The spray boom of an orchard vehicle is a stainless 304 pipe, 16 mm across, that hangs behind a steel hoop. Two lugs join them, one at each leg of the hoop.

Datum: the upper bolt, on the leg's centre line.
- Hoop leg: upright tube, 22 mm across, with holes for two M6 bolts from front to back, 40 mm apart.
- Boom pipe: its axis crosses the leg's centre line 25.3 mm above the datum, sloping 17.5 degrees. It runs 13 mm behind the tube's rearmost line.
- Bolt heads are on the boom's side and need room for a socket.
- Load: 270 N fore and aft at the pipe, when a branch catches the boom's end.
- Wet with spray all season.
- 300 a year; the boom must unbolt from the hoop.

Between tube and pipe there are 13 - 8 = 5 mm, so a flat 5 mm plate fills the gap exactly. It is 304, like the pipe it is welded to, and laser-cut.

The lug is 20 mm wide, slightly narrower than the leg, and 90 mm long. Its top is 34 mm above the upper bolt, just past the pipe's upper edge at the middle, so the pipe touches metal over the lug's full width. Its lower end is 16 mm below the lower bolt. The corners have a 4 mm radius, so that they don't snag.

Between the upper bolt's head and the pipe about 10 mm stays free for the socket.

The worst section is at the upper bolt, where a 6.6 mm hole leaves 13.4 mm: 270 x 25.3 / (13.4 x 5² / 6) = 122 MPa, below the yield of about 210 MPa.

The model, in CadQuery:

```python
"""Boom lug.

z is the height above the ground: the upper bolt, the datum, lies at x = 0, z = 924. y = 0 is the face on the hoop's leg, and y points back to the pipe.
"""

import cadquery as cq

PLATE = 5  # the lug's thickness
CLEAR = {3: 3.4, 4: 4.5, 5: 5.5, 6: 6.6, 8: 9, 10: 11, 12: 13, 16: 17}  # clearance holes
LUG, LUG_BOLT_ZS = (20, 868, 958), (884, 924)

w, low, high = LUG
result = (
    cq.Workplane("XZ")
    .center(0, (low + high) / 2)
    .rect(w, high - low)
    .extrude(-PLATE)
    .edges("|Y")
    .fillet(4)
    .faces("<Y")
    .workplane(origin=(0, 0, 0))
    .pushPoints([(0, z) for z in LUG_BOLT_ZS])
    .hole(CLEAR[6])
)
```
